This is the body of a ten-way plug header, soldered to a board; 20,000 a year. Heights are from the board, positions from the centre of the contacts.

- Contacts: 2 x 5 at 2.54, 0.64 square, put in from above. Each has a collar 1.0 across and 1.2 high, its top at 6.7, and must hold the body down.
- Plug: 18.0 x 6.1, seats at 6.7, key 4 wide on the front. Pushed in with 30 N.
- Two levers, 3.0 thick, turn 35° outward on 1.5 mm pins 5 long, at ±12 and 10.2 high. When shut, each reaches 6.1 below its pivot and 3.5 outward, and has a toe under the plug, 4.6 inward, that lifts it out as the lever opens. A spur 1.3 thick goes 7.1 below, 2.3 outward, and needs a stop at the end of the swing. Pips 0.35 high on both sides, 5.5 above the pivot, should hold the lever shut. Each lever loads its pivot with 30 N.
- Room: 32.2 long, 4.4 to the rear.

Wave soldered, V-0, 125 V.

Thin walls, soldering heat and V-0 point to glass-filled PBT, injection moulded with side cores for the lever towers.

The cavity is 18.3 x 6.4 mm at the top and narrows slightly to its floor at 6.7 mm. A 4.2 mm notch in the front wall takes the key, so the plug goes in one way only. The long walls are about 0.9 mm thick at the top.

Each contact has a close square hole with a wider pocket above. Only the collar is tight, by 0.08 mm, and it seats on a step, so the soldered contacts hold the body down. The floor is cored 3.6 mm from below and stays 3.1 mm thick.

A tower at each end, 16.5 mm high, has a slot 3.2 mm wide for its lever and 1.8 mm eyes for the pivot. The pin bears for only about 0.85 mm in each cheek: 30 N a lever gives 30 / (2 x 0.85 x 1.5) = 11.8 MPa, still low for glass-filled PBT. A pit under the slot stops the spur at 35 degrees, and grooves near the tower's top catch the pips.

The part in FreeCAD (millimetres):

```python
"""Shroud."""

import FreeCAD as App
import Part
from FreeCAD import Vector
import math

POLES = 5
DRAFT = 0.5
PLAY = 0.1  # a side, on mouldings
HEADER_L = 31.4
HEADER_W = 8.3
WALL_TOP = 13
TOWER_TOP = 16.5
CAVITY_L = 18.2
CAVITY_W = 6.2
FLOOR = 6.7
CORING = 3.6
KEY_W = 4.2
GRID = 2.54
PIN = 0.64
COLLAR_D = 1
COLLAR_H = 1.2
COLLAR_GRIP = 0.08
PIVOT_X, PIVOT_Z, ARCH_R, ARCH_DEPTH = 12, 10.2, 1.4, 1.5
EYE_D = 1.8
LEVER_T = 3
SPUR_W = 1.3
SOLE = 6.1
SPUR = (2.3, -7.1)
SWING = 35

X, Y, Z = Vector(1, 0, 0), Vector(0, 1, 0), Vector(0, 0, 1)
lean = math.tan(math.radians(DRAFT))


def both_sides(*points):
    return [*points, *[(-u, v) for u, v in reversed(points)]]


def prism_x(points, x, length):
    """Extrude an outline of (y, z) points along x."""
    outline = [Vector(x, u, v) for u, v in points]
    return Part.Face(Part.makePolygon(outline + outline[:1])).extrude(X * length)


def prism_y(points, y, length):
    """Extrude an outline of (x, z) points along y."""
    outline = [Vector(u, y, v) for u, v in points]
    return Part.Face(Part.makePolygon(outline + outline[:1])).extrude(Y * length)


def arched_prism_y(points, y, length):
    """The same, with a half circle over the last and the first point."""
    outline = [Vector(u, y, v) for u, v in points]
    first, last = outline[0], outline[-1]
    top = (first + last) * 0.5 + Z * ((last.x - first.x) / 2)
    arc = Part.Arc(last, top, first).toShape()
    return Part.Face(Part.Wire([*Part.makePolygon(outline).Edges, arc])).extrude(Y * length)


def rounded_rectangle(length, width, radius, z):
    x, y = length / 2 - radius, width / 2 - radius
    arcs = [Part.makeCircle(radius, Vector(u, v, z), Z, angle, angle + 90)
            for u, v, angle in ((x, y, 0), (-x, y, 90), (-x, -y, 180), (x, -y, 270))]
    edges = []
    for arc, following in zip(arcs, arcs[1:] + arcs[:1]):
        edges += [arc, Part.makeLine(arc.Vertexes[-1].Point, following.Vertexes[0].Point)]
    return Part.Wire(edges)


def lever_rooms():
    """The slots in both towers."""
    end, cheek, rest = HEADER_L / 2, LEVER_T / 2 + PLAY, PIVOT_Z - SOLE
    # the shut lever stands on this floor
    room = prism_y([(5.85, 6), (8.2, rest), (end - 1.4, rest), (end - 0.1, 6.1), (end + 1, 6.1),
                    (end + 1, TOWER_TOP), (5.85, TOWER_TOP)], -HEADER_W, 2 * HEADER_W)
    room = room.common(prism_x(both_sides((cheek, rest), (cheek + (TOWER_TOP - rest) * lean, TOWER_TOP)), 0, end + 1))
    # slot of the spur
    width = SPUR_W + 2 * PLAY
    slot = Part.makeBox(end, width, 4, Vector(PIVOT_X, -width / 2, 3.3))
    slot = slot.makeFillet(0.5, [e for e in slot.Edges if e.Length > end - 0.1])
    # the open lever's spur meets the end of this pit
    stop = PIVOT_X + App.Rotation(Z, -SWING).multVec(Vector(*SPUR, 0)).x
    pit = prism_y([(stop, 2.3), (end - 1.2, 2.3), (end - 0.3, 3.3), (end - 0.3, rest), (stop, rest)], -width / 2, width)
    # detent grooves
    grooves = prism_x(both_sides((cheek + 0.7, TOWER_TOP - 2.8), (cheek + 0.9, TOWER_TOP)), PIVOT_X - 1.3, 2.6)
    room = room.multiFuse([slot, pit, grooves]).removeSplitter()
    return [room, room.mirror(Vector(), X)]


def tower_relief():
    """What is hollowed out of one long side of the shroud."""
    face = HEADER_W / 2
    arch = arched_prism_y([(PIVOT_X - ARCH_R, PIVOT_Z), (PIVOT_X - ARCH_R, 6.4), (8, 4.9), (8, 0),
                           (PIVOT_X + ARCH_R, 0), (PIVOT_X + ARCH_R, PIVOT_Z)], -face, ARCH_DEPTH)
    slot = arched_prism_y([(9.5, 2.4), (9.5, 0), (12.3, 0), (12.3, 2.4)], -face, 2)
    # the pivot pin turns in this eye
    eye = Part.makeCylinder(EYE_D / 2, face, Vector(PIVOT_X, -face, PIVOT_Z), Y)
    relief = arch.multiFuse([slot, eye]).removeSplitter()
    return [relief, relief.mirror(Vector(), X)]


def cavity_outline(inset, z):
    x, y = CAVITY_L / 2 + PLAY / 2 - inset, CAVITY_W / 2 + PLAY - inset
    key_x, key_y = KEY_W / 2 - inset, 1.5 * face - inset  # key notch
    points = [Vector(u, v, z) for u, v in both_sides((key_x, -key_y), (key_x, -y), (x, -y), (x, y))]
    return Part.makePolygon(points + points[:1])


end, inner, face = HEADER_L / 2, CAVITY_L / 2, HEADER_W / 2
shroud = prism_y(both_sides((end + PLAY, 0), (end, 9.5), (end - 1, TOWER_TOP), (inner + 0.15, TOWER_TOP), (inner + PLAY, WALL_TOP),
                            (1.3, WALL_TOP), (0.8, WALL_TOP + 0.5)), -HEADER_W, 2 * HEADER_W)
shroud = shroud.makeFillet(0.8, [e for e in shroud.Edges
                                 if abs(e.CenterOfMass.z - TOWER_TOP) < 0.01
                                 and abs(abs(e.CenterOfMass.x) - (end - 1)) < 0.01])
# both long sides lean inwards from the bottom up
shroud = shroud.common(prism_x(both_sides((face, 0), (face - TOWER_TOP * lean, TOWER_TOP)), -end - 1, 2 * end + 2))
# raised panel of the key wall
panel = prism_x([(-face - 0.2, 0), (0, 0), (0, WALL_TOP), (-face - 0.2 + WALL_TOP * lean, WALL_TOP)], -15.4 / 2, 15.4)
shroud = shroud.fuse(panel).removeSplitter()

cavity = Part.makeLoft([cavity_outline(0, TOWER_TOP), cavity_outline((TOWER_TOP - FLOOR) * lean, FLOOR)], True, True)
shroud = shroud.cut(cavity)
# cored under the floor
inset = CORING * lean
coring = Part.makeLoft([rounded_rectangle(14, 5.8, 0.5, 0),
                        rounded_rectangle(14 - 2 * inset, 5.8 - 2 * inset, 0.5 - inset, CORING)], True, True)
shroud = shroud.cut(coring)
# the pins go in tail first; only the collar is tight, and it seats on a step
for size, grip, depth in ((PIN, 0, FLOOR), (COLLAR_D, COLLAR_GRIP, COLLAR_H)):
    holes = []
    for i in range(POLES):
        for j in range(2):
            x, y = (i - (POLES - 1) / 2) * GRID, (j - 0.5) * GRID
            holes.append(Part.makeBox(size, size - grip, depth,
                                      Vector(x - size / 2, y - (size - grip) / 2, FLOOR - depth)))
    shroud = shroud.cut(holes)
shroud = shroud.cut(lever_rooms())
for angle in (0, 180):
    shroud = shroud.cut([relief.rotated(Vector(), Z, angle) for relief in tower_relief()])

result = shroud.removeSplitter()
Part.show(result)
```
